- Where it goes: between a robot's elbow casting and its moulded rear cover. It keeps coolant spray out, to IP65.
- Datum: the centre of the upper round, in the plane of the casting's rim.
- The rim is a long oval: two rounds of 55 mm radius, 70 mm apart, joined by straight sides. It is 4.5 mm wide.
- The cover has the same outline and a 2.5 mm wall. Its four screw feet bear on the casting and hold its edge 1 mm off the rim. The feet are 9.5 mm across, at (±45, -32) and (±29, -104).
- The cover is taken off for service, and the seal should stay with it.
- 1,500 a year.

The feet hold the gap at 1 mm, so a 1.5 mm closed-cell foam is squeezed by a third. That is light enough for a plastic cover with only four screws.

The ring follows the oval, 0.3 mm inside its edge so that it doesn't show or peel. It is 3.5 mm wide, from a radius of 54.7 mm to 51.2 mm. That is wider than the cover's wall, but it lies wholly on the casting's 4.5 mm rim. It also passes outside the screw feet, which reach 49.8 mm from the middle at the straight sides.

The foam is self-adhesive and stuck to the cover, so both come off together. A steel-rule die cuts the ring whole from sheet, without a joint.

The part in FreeCAD (millimetres):

```python
"""Elbow gasket."""

import math
import FreeCAD as App
import Part
from FreeCAD import Vector

ELBOW_OFFSET = 100
GASKET = 1.5
GASKET_WIDTH = 3.5
TUBE_R = 55
TUBE = [(-80, 30), (-25, 30), (30, 42), (85, 74), (140, 90), (195, 95), (250, 98)]  # along the forearm, centre of the lower round


def teardrop(shape, inset=0):
    head, head_at, lobe, lobe_at = shape
    lean = math.asin((head - lobe) / (head_at - lobe_at))
    (u1, v1), (u2, v2) = [((r - inset) * math.cos(lean), at - (r - inset) * math.sin(lean)) for r, at in ((head, head_at), (lobe, lobe_at))]
    outline = Part.Wire([
        Part.Arc(Vector(u1, v1, 0), Vector(0, head_at + head - inset, 0), Vector(-u1, v1, 0)).toShape(),
        Part.LineSegment(Vector(-u1, v1, 0), Vector(-u2, v2, 0)).toShape(),
        Part.Arc(Vector(-u2, v2, 0), Vector(0, lobe_at - lobe + inset, 0), Vector(u2, v2, 0)).toShape(),
        Part.LineSegment(Vector(u2, v2, 0), Vector(u1, v1, 0)).toShape(),
    ])
    return Part.Face(outline)


ELBOW_BACK = (TUBE_R, 0, TUBE_R, TUBE[0][1] - ELBOW_OFFSET)

outer = teardrop(ELBOW_BACK, 0.3).extrude(Vector(0, 0, GASKET))
opening = teardrop(ELBOW_BACK, 0.3 + GASKET_WIDTH).extrude(Vector(0, 0, GASKET))

result = outer.cut(opening)
Part.show(result)
```
